- Users and fitters turn this sleeve by hand to set the return spring of a prosthetic knee. It also covers the spring's upper end.
- A metal knob sits on top: a 15 mm flange bears on the sleeve, and a 10.6 mm knurled spigot passes down through it. The two must turn as one.
- The spring is 15 mm outside and 11 mm inside. It pushes up under the flange with as much as 172 N, and must not rub on the sleeve.
- Flat links pass on both sides, with 27 mm between them.
- Fingers, clothing and sweat touch it.
- Required each year: 1,500.

The spring pushes up directly below the knob's flange, so the sleeve's roof is squeezed, not bent. 172 N over the spring's 82 mm² is about 2 MPa, which is little for acetal. A 2.5 mm roof is ample.

The roof's hole is 10.5 mm, so the knurled spigot presses in and turns the sleeve with it. Below the roof the bore opens to 15.6 mm, which leaves 0.3 mm round the spring.

Outside, the sleeve is 21 mm across and 18.5 mm long. That gives fingers something to hold and leaves 3 mm to the link on each side. The lower rim is rounded by 3.5 mm, so no outer edge catches skin or cloth.

It is a plain round shape, turned and bored from rod. 1,500 a year don't justify a mould.

CAD program (build123d, mm):

```python
"""Plastic guide. Its top lies on z = 0, and the spring bears under its roof."""

from build123d import *

LEAD_IN = 0.4
SPIGOT_D = 10.5
GUIDE_D, GUIDE_H, GUIDE_ROUND = 21, 18.5, 3.5
GUIDE_BORE, GUIDE_ROOF = 15.6, 2.5
UNDER = (Align.CENTER, Align.CENTER, Align.MAX)


def rims(part, axis, at):
    """The edges that lie wholly in the plane square to that axis at that place."""
    index = tuple(axis.direction).index(1)
    return part.edges().filter_by(lambda e: all(abs(tuple(e @ t)[index] - at) < 1e-4 for t in (0, 0.3, 0.6, 1)))


with BuildPart() as part:
    Cylinder(GUIDE_D / 2, GUIDE_H, align=UNDER)
    fillet(rims(part, Axis.Z, -GUIDE_H), GUIDE_ROUND)
    Cylinder(SPIGOT_D / 2, GUIDE_H, align=UNDER, mode=Mode.SUBTRACT)
    with Locations((0, 0, -GUIDE_ROOF)):
        Cylinder(GUIDE_BORE / 2, GUIDE_H, align=UNDER, mode=Mode.SUBTRACT)
    chamfer(rims(part, Axis.Z, 0), LEAD_IN)

result = part.part
```
